Three joints of our robot arm end their travel on a block with a rubber pad at each end. One design should serve all three, so we need 1,200 a year.

Each block sits in a milled groove in an iron part. The groove is 40.4 mm long in the direction of the blow, 3 mm deep and open at both sides, and its end shoulders, flat over 31 mm of width, are there to take the force. The pads are 26 mm wide, 16 mm high and 8 mm thick, and need full backing above the groove.

The worst place is the shoulder joint. There the drive can push with 3,000 N m at 160 mm from the axis, from either side, and a fixed cheek passes 26 mm above the groove's floor. Design for slow overruns, not for crashes. Expect coolant mist. A fitter must be able to change the block with a hex key.

The push is 3,000 / 0.160 = 18.8 kN. I let the groove carry it, not the screws. The block is 40 mm long with 0.4 mm of play, and 30 mm wide, so its end bears on a shoulder of 30 × 3 mm at 18,800 / 90 = 209 MPa. C45 takes that.

The height is 22 mm: 3 mm in the groove, 3 mm clear, then the 16 mm pad. This leaves 4 mm to the passing cheek. The width gives the pad 2 mm of spare backing on each side.

Two M8 screws, 20 mm apart, hold the block down against tipping. Their heads sink into 15 mm counterbores 8.5 mm deep, so nothing stands proud.

All of this comes from bright flat bar, sawn to length, drilled and painted. No face needs milling, and the block is the same from both ends.

CAD program (build123d, mm):

```python
"""Stop block."""

import math
from dataclasses import dataclass, replace
from functools import cache
from build123d import *

BASE = Location()
RIGHT, LEFT, REAR, FRONT, UP, DOWN = (Vector(v) for v in ((1, 0, 0), (-1, 0, 0), (0, 1, 0), (0, -1, 0), (0, 0, 1), (0, 0, -1)))
DRILL_POINT = 140
PITCH = {3: 0.5, 4: 0.7, 5: 0.8, 6: 1, 8: 1.25, 10: 1.5, 12: 1.75}
CLEARANCE = {3: 3.4, 4: 4.5, 5: 5.5, 6: 6.6, 8: 9, 10: 11, 12: 13.5}
HEAD = {3: (5.5, 2.5), 4: (7, 3), 5: (8.5, 4), 6: (10, 5), 8: (13, 6), 10: (16, 8), 12: (18, 10)}  # ISO 4762, class 12.9: head, key
COUNTERBORE = {3: 6, 4: 8, 5: 10, 6: 11, 8: 15}


def level(z):
    """Sketches in x and y."""
    return Plane.XY.offset(z)


def on(point, way, along=None):
    """The place of a piece whose z points that way."""
    return Location(Plane(point, x_dir=along or (REAR if abs(way.X) > 0.9 else RIGHT), z_dir=way))


def closed(plane, bends):
    """A face bounded by arcs or corners, each a tuple of three points or one, with straight lines between them."""
    edges = []
    for bend, following in zip(bends, bends[1:] + bends[:1]):
        if len(bend) == 3:
            edges.append(Edge.make_three_point_arc(*bend))
        if (following[0] - bend[-1]).length > 1e-6:
            edges.append(Edge.make_line(bend[-1], following[0]))
    face = Face(Wire(edges))
    return (face if face.normal_at().Z > 0 else -face).moved(Location(plane))


def outline(plane, corners):
    """A polygon through (u, v), or (u, v, radius) where the corner is rounded."""
    points, bends = [Vector(*c[:2]) for c in corners], []
    for k, (corner, p) in enumerate(zip(corners, points)):
        if len(corner) < 3 or corner[2] <= 0:
            bends.append((p,))
            continue
        a, b = (points[k - 1] - p).normalized(), (points[(k + 1) % len(points)] - p).normalized()
        half = math.acos(a.dot(b)) / 2
        run = corner[2] / math.tan(half)
        bends.append((p + a * run, p + (a + b).normalized() * corner[2] * (1 / math.sin(half) - 1), p + b * run))
    return closed(plane, bends)


def polar(r, degrees):
    return r * math.cos(math.radians(degrees)), r * math.sin(math.radians(degrees))


def turned(profile, place=BASE):
    """A half section (radius, z), revolved."""
    return Solid.revolve(outline(Plane.XZ, profile), 360, Axis.Z).moved(place)


def steps(count, start):
    return [start + 360 * k / count for k in range(count)]


@dataclass(frozen=True)
class Holes:
    """Holes from their mouths inward: "drill", "tap", "ream", "spot" for a flat bottom, or "pin": reamed to its bottom in a jig."""
    name: str
    points: tuple
    way: Vector
    d: float
    depth: float
    kind: str = "drill"
    fine: float = 0
    point: float = DRILL_POINT

    @property
    def pitch(self):
        return self.fine or PITCH[self.d]

    @property
    def drill(self):
        """The drill's diameter, and how deep its full diameter goes."""
        if self.kind == "tap":
            return round(self.d - self.pitch, 2), self.depth + 2 * self.pitch
        under = round(20 * self.d - 4) / 20
        return {"ream": (under, self.depth + 1), "pin": (under, self.depth)}.get(self.kind, (self.d, self.depth))

    def solids(self):
        d, depth = self.drill
        point = 0 if self.kind == "spot" else d / 2 / math.tan(math.radians(self.point / 2))
        step = [(d / 2, -self.depth), (d / 2, -depth)] if depth > self.depth else []
        hole = turned([(0, 0), (self.d / 2, 0), (self.d / 2, -self.depth), *step, (0, -depth - point)])
        return [hole.moved(on(p, self.way)) for p in self.points]


@dataclass(frozen=True)
class Screws:
    """Cap screws through a joint: points on the joint's face, the way to their heads, and the grip under them."""
    name: str
    points: tuple
    way: Vector
    size: int
    length: float
    grip: float
    sunk: float = 0
    finish: str = "blackened steel"

    def shifted(self, by):
        return tuple(Vector(p) + self.way * by for p in self.points)

    def within(self, place):
        """The same screws in the coordinates of a piece that stands at that place."""
        back = place.inverse()
        return replace(self, points=tuple((back * Pos(p)).position for p in self.points), way=(back * Pos(self.way)).position - back.position)

    def tapped(self):
        return Holes(self.name, self.shifted(0), self.way, self.size, math.ceil(2 * (self.length - self.grip + 1.5 * PITCH[self.size])) / 2, "tap")

    def cleared(self, from_joint=False):
        sinks = [Holes(self.name + " head", self.shifted(self.grip + self.sunk), self.way, COUNTERBORE[self.size], self.sunk, "spot")] if self.sunk else []
        return [*sinks, Holes(self.name, self.shifted(0 if from_joint else self.grip), -self.way if from_joint else self.way, CLEARANCE[self.size], self.grip + 0.5)]

    def threads(self):
        """The tapped holes of a bought unit."""
        deep = self.tapped().depth
        return [thread(self.size, a, b) for a, b in zip(self.shifted(0), self.shifted(-deep))]

    @property
    def names(self):
        return numbered(self.name, len(self.points))

    def copies(self, link):
        return [link * on(p, self.way) * make_cap_screw(self.size, self.length) for p in self.shifted(self.grip)]


def numbered(name, count):
    return [f"{name}-{k + 1}" for k in range(count)]


def rounded(vector):
    return [round(v, 4) for v in Vector(vector)]


def thread(d, start, end, male=False, pitch=None):
    return {"male": male, "d": d, "pitch": pitch or PITCH[d], "from": rounded(start), "to": rounded(end)}


def machine(cuts):
    """Takes the features off the part that is being built."""
    if cuts:
        add([solid for cut in cuts for solid in cut.solids()], mode=Mode.SUBTRACT)


STOP_SIZE = (40, 30, 22)
STOP_SCREW_SPACING = 20
J2_STOP, J3_STOP = (-114, 36, 160), (-79, 48, 624)  # on the lower arm


def stop_screws(name, *places):
    points = [(place * Pos(i * STOP_SCREW_SPACING / 2, 0)).position for place in places for i in (-1, 1)]
    return Screws(name, points, Plane(places[0]).z_dir, 8, 25, STOP_SIZE[2] - 8.5, sunk=8.5, finish="steel")


ARM_STOPS = [on(stop, RIGHT) for stop in (J2_STOP, J3_STOP)]
STOP_SCREWS = stop_screws("Stop screw", *ARM_STOPS)
STOP_CUTS = replace(STOP_SCREWS, points=STOP_SCREWS.points[:2]).within(ARM_STOPS[0]).cleared()


def hexagon(z, flats):
    return outline(level(z), [polar(flats / math.sqrt(3), a) for a in steps(6, 0)])


@cache
def make_cap_screw(size, length):
    head, key = HEAD[size]
    with BuildPart() as screw:
        revolve(outline(Plane.XZ, [(0, -length), (0.42 * size, -length), (size / 2, 0.08 * size - length), (size / 2, 0), (head / 2, 0), (head / 2, 0.9 * size), (head / 2 - 0.1 * size, size), (0, size)]), Axis.Z)
        extrude(hexagon(size, key), -0.55 * size, mode=Mode.SUBTRACT)
    return screw.part


with BuildPart() as stop:
    Box(*STOP_SIZE, align=(Align.CENTER, Align.CENTER, Align.MIN))
    machine(STOP_CUTS)

result = stop.part
```
